The electrics of a low guided cart lie just above a floor that is mopped wet, right ahead of the rear wheels. This piece closes their bay from below and from behind. x is from the cart's front panel, y from its centreline, z from the floor.

- Ahead: the battery well's rear face at x = 1,149. It reaches the webs from z = 51 up; below that it is only 342 wide.
- Behind: a cross channel whose front face is at x = 1,405, from z = 100 upward. The rear wheels are 100 high and begin at x = 1,415.
- Sides: webs at y = ±231, with lower flanges that reach in to ±207 between z = 42 and 46.
- Two cross bars lie on it at z = 44 and carry the electrics. Their M5 threads are at x 1,191 and 1,385, y ±188, and screw tips may come through.
- Nothing may hang below z = 42.
- 200 a year.

The bay needs a floor and a splash wall, and one sheet with one bend gives both without a seam at the wet corner. A second bend turns the front edge up and closes the bay ahead. The bars carry the electrics, so 2 mm DC01 is enough. It is laser-cut, folded at an inside radius of 2, welded in and powder coated with the frame.

The floor is 414 wide and fits between the side flanges, flush with their underside. The wall rises to z = 118, above the wheels, and overlaps the cross channel by 18 for its weld. From z = 47 up the wall widens to 462 and meets the webs. Its corners are rounded at 4 to follow the flanges' bends, and the weld fills the last 1 over the flanges. Below that it stays narrow, to pass the flanges. With square corners it would have to start above the bends; at z = 51 that would leave a slot 24 wide and 5 high open over each flange, just ahead of the wheels.

Ahead, the well's face leaves 7 open over the floor from y = ±171 outward, and 5 over the flanges. The floor's front edge is therefore turned up against that face to z = 61, 10 past the face's lower edge, and widens over the flanges as the wall does. It is welded to the well along its top, and a second weld fills the groove between its bend and the well.

Four 8 mm holes under the bars' threads leave room for screw tips. Their edges and the outline's are broken by 0.3, since hands reach them.

The model, in CadQuery:

```python
"""Floor pan."""

import cadquery as cq

BODY_W = 470
SILL = 42
FRAME_T = 4
SKIN_T = 2
FLANGE = 28  # of the sides
EDGE_BREAK = 0.3  # brushed onto the cut edges of large sheet pieces that a hand meets
HALF = BODY_W / 2
INNER = HALF - FRAME_T
LEDGE_IN = HALF - FLANGE
FLOOR = SILL + FRAME_T
REAR_AXLE_X = 1465
REAR_DECK_L = 120
WELL_X = 975
WELL_L = 348
PLATE_X = 1288
PLATE_SIZE = (224, 400)
BAR_W = 30
PAN_TOP = 118  # the pan closes the floor under the electrics, and walls them off from the rear wheels
PAN_LIP = 61  # its front edge is turned up over the gap under the battery well's face
PAN_WIDE = FLOOR + 1  # from here up it reaches the webs; the weld fills the gap over the side flanges


def floor_pan_blank():
    front = WELL_X + WELL_L / 2
    rear = REAR_AXLE_X - REAR_DECK_L / 2
    section = [
        (front, PAN_LIP),
        (front, SILL),
        (rear, SILL),
        (rear, PAN_TOP),
        (rear - SKIN_T, PAN_TOP),
        (rear - SKIN_T, SILL + SKIN_T),
        (front + SKIN_T, SILL + SKIN_T),
        (front + SKIN_T, PAN_LIP),
    ]
    pan = (
        cq.Workplane("XZ", origin=(0, LEDGE_IN, 0))
        .polyline(section)
        .close()
        .extrude(2 * LEDGE_IN)
    )
    # inside radii of one thickness
    pan = pan.edges("|Y").edges(">>Z[1]").fillet(SKIN_T)
    pan = pan.edges("|Y").edges("<Z").fillet(2 * SKIN_T)

    for x, top in ((front, PAN_LIP), (rear - SKIN_T, PAN_TOP)):  # both widen over the side flanges, rounded to follow their bends
        upright = (
            cq.Workplane("YZ", origin=(x, 0, (PAN_WIDE + top) / 2))
            .rect(2 * INNER, top - PAN_WIDE)
            .extrude(SKIN_T)
            .edges("|X")
            .fillet(FRAME_T)
        )
        pan = pan.union(upright)

    screws = (
        cq.Workplane("XY", origin=(PLATE_X, 0, SILL))
        .rarray(PLATE_SIZE[0] - BAR_W, 2 * 188, 2, 2)
        .circle(8 / 2)
        .extrude(SKIN_T)
    )
    return pan.cut(screws)


def on_rim(edge):
    """Whether an edge bounds a skin, rather than crossing the sheet's thickness or running along a bend."""
    return all(abs(edge.Length() - length) > 0.01 for length in (SKIN_T, 2 * LEDGE_IN))


result = floor_pan_blank().edges().filter(on_rim).chamfer(EDGE_BREAK)
```
